Design the piece that joins one servo's output to the next servo's body in a snake robot. Datum: the hinge axis is y, at x = 0.

At y = 19 is the output horn, 20.5 mm across, with eight M2 holes on a 16 mm circle, the first 22.5° from x, and a centre boss 8 mm across and 2 mm high. At y = −19 is an idler with the same holes, free to move 0.6 mm outward. A cable leaves its centre, held by a clip 9.8 mm wide whose round end lies at x = 24.3. No screw may enter either disc by more than 2 mm.

The next servo's end face is at x = 34.75, with M2.5 threads at y = ±8, z = ±6. A cover part is located by two 3.8 mm pegs at y = 0, z = ±7. The shells leave 25 mm in z, and y = ±21.9 over the arms' rims; over the discs they leave y = ±24.4, for screw heads.

Loads: 3.3 N m at stall, 54 N of pull. It must slide on from the +x side. 72 a year.

A fork from one strip of sheet meets all three faces without a joint. I take 5052-H32, which bends at an inside radius of one thickness, cut by laser and bent twice.

Stall torque twists the base: 3 × 3300 / (24 × 2.5²) = 66 MPa. In 2 mm sheet that would be 103 MPa, near the alloy's shear yield of about 110, so the sheet is 2.5 mm and the arms 24 mm wide.

The fork is 38.3 mm inside. The spare 0.3 mm lets it slide on, and the idler's float takes up bend errors. Outward the shells allow only 0.1 mm of them, as the idler's arm ends at y = −21.8; a fork 0.3 mm too wide would foul them by 0.2 mm. So each fork is set to between 38.1 and 38.4 mm inside before it is drilled; at 38.0 mm it would have no play to slide on with.

Both arms are slotted from the tip. The horn's slot is 8.1 mm wide and stops on the boss; the other is 10 mm and runs to x = 24.4 for the clip. Six countersunk M2 holes centre the fork on the horn, and four plain 2.4 mm holes follow the idler. Four countersunk M2.5 holes and two 4 mm peg holes sit in the base. All holes are drilled after bending, so the bends can't shift them. The horn's slot has only 0.05 mm round the boss, less than a bend may shift it, so the laser leaves it 0.5 mm small all round and it is milled to size in one setting with the horn's holes.

The model, in build123d:

```python
"""Bracket. The cones of the countersunk screws centre and clock it on the horn and on the next servo, without play."""

from math import cos, radians, sin
from build123d import *

LINK = 70
BODY_D = 56
M2_CONE, M25_CONE = (4.5, 1.3), (5.6, 1.5)  # ISO 10642: head diameter, key
M2_CLEAR = 2.4
M2_CLOSE, M25_CLOSE = 2.2, 2.7  # ISO 273, fine
SERVO_L = 46.5
SERVO_NOSE = 11.25
SERVO_BACK = SERVO_NOSE - SERVO_L
SERVO_END = LINK + SERVO_BACK
HORN_PCD = 16
HORN_SPAN = 38
PILOT_D = 8
IDLER_FLOAT = 0.6  # outward along its hub
END_HOLES = [(y, z) for y in (-8, 8) for z in (-6, 6)]  # X430 end face: 16 across the case, 12 along the output axis
HORN_HOLES = [(HORN_PCD / 2 * cos(radians(45 * n + 22.5)), HORN_PCD / 2 * sin(radians(45 * n + 22.5))) for n in range(8)]
HORN_SCREWS = HORN_HOLES[:3] + HORN_HOLES[5:]  # the other two lie in the arm's slot
IDLER_SCREWS = HORN_HOLES[1:3] + HORN_HOLES[5:7]
SHEET, BEND_R, ARM_W = 2.5, 2.5, 24  # the base bears the servo's stall torque
FORK_PLAY = IDLER_FLOAT / 2  # it slides on with this; the fork is set to 38.1 to 38.4 inside, as the shells leave the idler's arm only 0.1 outward
HORN_FACE, IDLER_FACE = HORN_SPAN / 2, HORN_SPAN / 2 + FORK_PLAY
BASE = SERVO_END - SHEET
PILOT_SLOT, LEAD_SLOT, LEAD_SLOT_END, SLOT_MOUTH = PILOT_D + 0.1, 10, 24.4, (3, 1)  # the mouth's length, and its flare a side
PEG_HOLE = 4
PEGS = [(0, -7), (0, 7)]
FROM_LEFT = (Align.MIN, Align.CENTER)
OUTWARD = Rot(-90, 0, 0)
FORWARD = Rot(0, -90, 0)


def side(y):
    """The plane across y, with u along x and v along z; what is drawn on it is extruded toward +y by a negative amount."""
    return Plane.XZ.offset(-y)


def arm(slot, end, screws, hole):
    """An arm of the fork, with a round-ended slot from its tip to end, and the holes for its screws."""
    mouth = -ARM_W / 2 + SLOT_MOUTH[0]
    with BuildSketch() as outline:
        Circle(ARM_W / 2)
        Rectangle(LINK, ARM_W, align=FROM_LEFT)
        with Locations((end - ARM_W, 0)):
            SlotOverall(2 * ARM_W, slot, mode=Mode.SUBTRACT)
        Polygon((mouth, -slot / 2), (mouth, slot / 2), (-ARM_W / 2, slot / 2 + SLOT_MOUTH[1]), (-ARM_W / 2, -slot / 2 - SLOT_MOUTH[1]), align=None, mode=Mode.SUBTRACT)
        with Locations(*screws):
            Circle(hole / 2, mode=Mode.SUBTRACT)
    return outline.sketch


with BuildPart() as bracket:
    with BuildSketch(Plane.XY) as fork:
        with Locations((-ARM_W / 2, (HORN_FACE - IDLER_FACE) / 2)):
            Rectangle(SERVO_END + ARM_W / 2, HORN_FACE + IDLER_FACE + 2 * SHEET, align=FROM_LEFT)
            Rectangle(BASE + ARM_W / 2, HORN_FACE + IDLER_FACE, align=FROM_LEFT, mode=Mode.SUBTRACT)
        fillet(fork.vertices().group_by(Axis.X)[1], BEND_R)
        fillet(fork.vertices().group_by(Axis.X)[-1], BEND_R + SHEET)
    extrude(amount=ARM_W / 2, both=True)
    with BuildPart(mode=Mode.INTERSECT):  # the arms, on the X430 horn and idler
        with Locations((BASE - BEND_R, 0, 0)):
            Box(LINK, BODY_D, BODY_D, align=(Align.MIN, Align.CENTER, Align.CENTER))
        extrude(side(0) * arm(PILOT_SLOT, PILOT_SLOT / 2, HORN_SCREWS, M2_CLOSE), -BODY_D)
        extrude(side(0) * arm(LEAD_SLOT, LEAD_SLOT_END, IDLER_SCREWS, M2_CLEAR), BODY_D)
    with Locations(*[Pos(x, HORN_FACE + SHEET, z) * OUTWARD for x, z in HORN_SCREWS]):
        CounterSinkHole(M2_CLOSE / 2, M2_CONE[0] / 2, SHEET, 90)
    with Locations(*[Pos(BASE, y, z) * FORWARD for y, z in END_HOLES]):  # the base, on the X430 end face
        CounterSinkHole(M25_CLOSE / 2, M25_CONE[0] / 2, SHEET, 90)
    with Locations(*[Pos(BASE, y, z) * FORWARD for y, z in PEGS]):
        Hole(PEG_HOLE / 2, SHEET)

result = bracket.part
```
